- Keeps a loop of cable tidy between a running robot's hip and its swinging thigh.
- Datum: hip pitch axis. The hip link and the thigh face each other 13 mm apart. The link is a ring here, open inside 178 mm and 212 mm across outside, with a neck to the rear. The thigh's face is the floor of a recess 223 mm across and 12 mm deep. The thigh's round end is only 220 mm across, so the recess has a wall on the side toward the knee and is open elsewhere.
- The thigh's boss, 100 mm across, turns in the middle through 155°.
- Cable: 8 mm thick, 680 mm of it coiled round the boss like a clock spring. Its mean radius goes from 88 to 65 mm over the swing.
- It comes through the hip link at a radius of 97 mm, toward the rear, with ring lugs 10 mm wide that are threaded through first.
- The hip link has M3 threads on a 100 mm radius, at 180° and ±33° from that entry. A cable clip shares one of the latter: +33° on one leg, -33° on the other.
- The link's milled edges mustn't rub the cable.
- No load but the cable's own push. 20 a year.

The dish must be thin, light and smooth, and it carries almost nothing. At 20 a year I print it in PA12, which needs no mould and lets the cable slide.

It is a flat ring with a rim. The 12 mm height leaves 1 mm to the thigh. The floor is only 1.2 mm thick, so the 8 mm cable has room to move without being pinched. The rim stands at 219 mm across with a 1.5 mm wall, outside the loop at its widest, and a 1 mm corner inside stiffens its foot.

The 103 mm bore clears the turning boss by 1.5 mm.

For the cable's entry there is a slot 11 mm wide and 48 mm long. The lugs pass it one by one, and its length lets the cable lean over toward the clip on either side.

Because slot and holes are symmetrical about the entry, one dish fits both legs.

The part in CadQuery (millimetres):

```python
"""Hip cable dish. The black band between hip link and thigh. It keeps the cable's loop in, and off the milled edges."""

import math
import cadquery as cq

CLEAR = {2: 2.4, 2.5: 2.9, 3: 3.4, 4: 4.5, 5: 5.5, 6: 6.6, 8: 9}
COVER_WALL = 1.5
LARGE_BODY = 184
DISH, DISH_HEIGHT, DISH_WALL, DISH_BOLTS = 219, 12, 1.2, (100, (33, 180, -33))
HIP_BOSS = 100


def at_angle(radius, angle):
    return radius * math.cos(math.radians(angle)), radius * math.sin(math.radians(angle))


def cable_slot(half):
    """The cable's entry: its ring lugs, 10 wide, and its signal plug pass through it one by one."""
    x0, x1 = LARGE_BODY / 2 - 1, LARGE_BODY / 2 + 10
    return (
        cq.Workplane("XY")
        .center((x0 + x1) / 2, 0)
        .rect(x1 - x0, 2 * half)
        .extrude(DISH_WALL)
        .edges("|Z")
        .fillet(5.2)
    )


def dish_spots():
    return [at_angle(DISH_BOLTS[0], angle) for angle in DISH_BOLTS[1]]


bore, inside = HIP_BOSS + 3, DISH - 2 * COVER_WALL
dish = (
    cq.Workplane("XZ")
    .polyline([
        (bore / 2, 0),
        (DISH / 2, 0),
        (DISH / 2, DISH_HEIGHT),
        (inside / 2, DISH_HEIGHT),
        (inside / 2, DISH_WALL + 1),
        (inside / 2 - 1, DISH_WALL),
        (bore / 2, DISH_WALL),
    ])
    .close()
    .revolve(360, (0, 0), (0, 1))
    .cut(cable_slot(24))
    .cut(cq.Workplane("XY").pushPoints(dish_spots()).circle(CLEAR[3] / 2).extrude(DISH_WALL))
)

result = dish
```
